We need ballast low in the tail of a driverless forklift. Three equal pieces lie on a flat steel deck, 155 mm of height in all, and each should weigh at least 24 kg. We build 600 a year.

Datum is the vertical steering axis; x points forward.

- Four upright M16 rods hold the stack, at x = -52, y = ±297 and x = -18, y = ±358. They stand 526 above the deck: smaller ballast plates, about 70 kg in all, go on top of the three pieces, and nuts clamp the lot.
- The drive head turns about the axis within a radius of 148.
- Two brackets stand at y = ±180 to ±205, from x = -110 forwards.
- Cables hang ahead of x = +17.
- At the stack's top the cover's inside is an arc of radius 607 with its apex at x = -211. Its sides are 401 from the middle at x = 0 and close in by 3 degrees towards the rear; the corners are R97. Lower down there is more room.

The pieces are lowered over the rods before the drive head goes in. Indoor use, painted surroundings.

The piece has to put steel into whatever room the drive head, brackets and cover leave. That makes it a horseshoe, open to the front.

Mild steel S235 is enough, as it only lies there under about 70 kg of other ballast. At 50 mm thick, three fill 150 of the 155 mm. Flame cutting from slab gives the outline without a tool, and the rod holes are drilled.

The outer edge follows the cover about 6 mm inside it at the rear and 15 at the sides. It is drawn for the top of the stack, where the cover is tightest, so one outline serves all three. Inside, a radius of 156 clears the turning head by 8. Straight edges at y = ±214 clear the brackets by 9. The arms stop at x = +10, short of the cables.

The rod holes are 17.5 mm, so that a heavy plate drops over four rods without jamming. Each piece weighs about 28 kg. With the rod holes alone it would have nothing to lift it by: the rods fill them, and fingers under its edge would be crushed as it lands. So two M10 holes are tapped through it at x = -98, y = ±278, in line with its centre of gravity, for eyebolts that come out once it lies in place.

The part in FreeCAD (millimetres):

```python
"""Counterweight. The origin lies 1410 ahead of the steering axis, on the piece's underside; SKIRT_TOP and COVER_ROWS give heights from the floor."""

import math
import FreeCAD as App
import Part
from FreeCAD import Vector

SIDES = (-1, 1)  # right, left
HALF = 410  # half the body's width
SKIRT_TOP = 215
BALLAST_T = 50
COUNTER_PLATES = 3
BALLAST_FRONT, BALLAST_Y, BALLAST_GAP, SWING_R = -1400, 220, 9, 156  # the gap is taken from the cover's outside; the gearbox swings inside SWING_R
BALLAST_RODS = ((-1462, 297), (-1428, 358))
EYEBOLT_X, EYEBOLT_Y = -1508, 278  # in line with the centre of gravity
BULK_X = -1250
COVER_X = -1302
COVER_DRAFT = 3
COVER_BOW = 610
COVER_CORNER = 100
COVER_ROWS = ((217, -1645), (725, -1575))  # height, rear end
STEER_X = -1410

COUNTER_TOP = SKIRT_TOP + COUNTER_PLATES * BALLAST_T
CLEARANCE = {3: 3.4, 4: 4.5, 5: 5.5, 6: 6.6, 8: 9, 10: 11, 12: 13.5, 16: 17.5}


def bore(d, *points, length=200):
    """Through holes, centred on the points."""
    return [Part.makeCylinder(d / 2, length, Vector(x, y, z - length / 2)) for x, y, z in points]


def tail_plan(rear, bow, corner, half, front, draft=0):
    """The body's rear end seen from above: two sides, a bow and round corners."""
    a = math.radians(draft)
    along = Vector(math.cos(a), math.sin(a), 0)  # the left side, towards the front
    out = Vector(-math.sin(a), math.cos(a), 0)
    bow_centre = Vector(rear + bow, 0, 0)

    # the round corner touches the side and the bow from within
    across = (Vector(COVER_X, half, 0) - bow_centre).dot(out) - corner
    back = math.sqrt((bow - corner) ** 2 - across ** 2)
    centre = bow_centre + out * across - along * back
    radial = (centre - bow_centre).normalize()
    middle = (out + radial).normalize()

    left = [
        Vector(front, half - (COVER_X - front) * math.tan(a), 0),
        centre + out * corner,
        centre + middle * corner,
        centre + radial * corner,
    ]
    right = [Vector(p.x, -p.y, 0) for p in left]
    return Part.Face(Part.Wire([
        Part.LineSegment(left[0], left[1]).toShape(),
        Part.Arc(left[1], left[2], left[3]).toShape(),
        Part.Arc(left[3], Vector(rear, 0, 0), right[3]).toShape(),
        Part.Arc(right[3], right[2], right[1]).toShape(),
        Part.LineSegment(right[1], right[0]).toShape(),
        Part.LineSegment(right[0], left[0]).toShape(),
    ]))


def inside_cover(z):
    """The plan of the ballast whose top is at that height."""
    return tail_plan(cover_rear(z) + BALLAST_GAP, COVER_BOW - BALLAST_GAP, COVER_CORNER - BALLAST_GAP, HALF - 2 * BALLAST_GAP, BALLAST_FRONT, COVER_DRAFT)


def cover_rear(z):
    (z0, x0), (z1, x1) = COVER_ROWS
    return x0 + (z - z0) * (x1 - x0) / (z1 - z0)


# a horseshoe round the gearbox and the drive brackets
plate = inside_cover(COUNTER_TOP).extrude(Vector(0, 0, BALLAST_T))
opening = Part.makeBox(BULK_X + 1528, 2 * (BALLAST_Y - 6), BALLAST_T, Vector(-1528, -BALLAST_Y + 6, 0))
opening = opening.makeFillet(10, [e for e in opening.Edges if e.BoundBox.ZLength > BALLAST_T / 2])
swing = Part.makeCylinder(SWING_R, BALLAST_T, Vector(STEER_X, 0, 0))
plate = plate.cut(opening).cut(swing)

holes = bore(CLEARANCE[16], *[(x, s * y, 0) for x, y in BALLAST_RODS for s in SIDES])
holes += bore(10, *[(EYEBOLT_X, s * EYEBOLT_Y, 0) for s in SIDES])  # M10, drawn at the major diameter: it is lowered by eyebolts
plate = plate.cut(holes).removeSplitter()

result = plate
Part.show(result)
```
